- Drives a toy drone's rotor gear from a small motor, which must turn 2.73 times as fast as the rotor.
- Datum: the motor's front face, z along its shaft.
- Shaft: plain, 1.0 mm, ends at z 5.0. A nose 2.5 mm across reaches z 0.5.
- Gear: plain acetal, 30 teeth, module 0.3, 20°, profile shift -0.3; axis 6.15 mm away; teeth from z 2.7 to 4.4.
- The motor goes in with the pinion on its shaft; nose, shaft and pinion pass a 4.8 mm hole, the motor's can stays behind it.
- Torque 1.18 mN m at most; up to 38,700 rpm. Runs dry, open to household dust.
- Make 400,000 a year.

Dry running at 38,700 rpm points to acetal, which has low friction on steel without grease and moulds accurately. But the gear is plain acetal, and plain acetal wears fast on itself when dry, so the pinion takes a grade with about 20% PTFE. Injection moulding gives teeth and bore in one shot.

The ratio sets 11 teeth. A profile shift of +0.3 thickens their roots and cancels the gear's -0.3, so the centres stay at 6.15 mm. The tip diameter is 4.1 mm, which passes the 4.8 mm hole. The tooth force is 1.18 / 1.65 = 0.72 N. On 1.7 mm of face width, with a form factor of 0.3, that is about 5 MPa.

The pinion runs from z 1.6 to 5.0, longer than the gear is wide, to give the bore more grip. The bore is 0.98 mm, with two flats 0.92 mm apart that the plain shaft crushes as it is pressed in. A cone at the mouth guides the shaft.

CAD program (build123d, mm):

```python
"""Pinion. The motor's front face, the brief's z 0, lies at z 27.4 here."""

import math
from build123d import *

LEAD_IN = 0.3
PRESS = 0.08  # on the diameter, of what is pressed into plastic
MODULE = 0.3
PINION_TEETH = 11
SHIFT = 0.3
BACKLASH = 0.06
PINION_Z, PINION_H, PINION_BORE = 29, 3.4, 0.98  # two flats in the bore are crushed by the shaft
MOTOR_SHAFT_D = 1
LOW = (Align.CENTER, Align.CENTER, Align.MIN)


def up(z):
    return Plane.XY.offset(z)


def polar(r, angle):
    return r * math.cos(math.radians(angle)), r * math.sin(math.radians(angle))


def teeth(count, shift):
    """Involute teeth of 20 deg with fully rounded roots, the first on +x."""
    pitch = MODULE * count / 2
    base, tip, root = pitch * math.cos(math.radians(20)), pitch + MODULE * (1 + shift), pitch - MODULE * (1.4 - shift)

    def half(r):
        involute = lambda a: math.tan(a) - a
        thick = MODULE * (math.pi / 2 + 2 * shift * math.tan(math.radians(20))) - BACKLASH / 2
        return math.degrees(thick / (2 * pitch) + involute(math.radians(20)) - involute(math.acos(min(base / r, 1))))

    flank = [base + (tip - base) * k for k in (0, 0.45, 1)]
    with BuildSketch() as outline:
        with BuildLine():
            for k in range(count):
                angle, step = 360 * k / count, 360 / count
                for side in (-1, 1):
                    ThreePointArc(*[polar(r, angle + side * half(r)) for r in flank])
                ThreePointArc(polar(tip, angle - half(tip)), polar(tip, angle), polar(tip, angle + half(tip)))
                ThreePointArc(polar(base, angle + half(base)), polar(root, angle + step / 2), polar(base, angle + step - half(base)))
        make_face()
    return outline.sketch


with BuildPart() as pinion:
    with BuildSketch(up(PINION_Z)):
        add(teeth(PINION_TEETH, SHIFT))
    extrude(amount=PINION_H)
    with BuildSketch(up(PINION_Z)):
        Circle(PINION_BORE / 2)
        Rectangle(MOTOR_SHAFT_D - PRESS, 2 * PINION_BORE, mode=Mode.INTERSECT)
    extrude(amount=PINION_H, mode=Mode.SUBTRACT)
    with Locations(up(PINION_Z)):
        Cone(PINION_BORE / 2 + LEAD_IN, 0, PINION_BORE / 2 + LEAD_IN, align=LOW, mode=Mode.SUBTRACT)

result = pinion.part
```
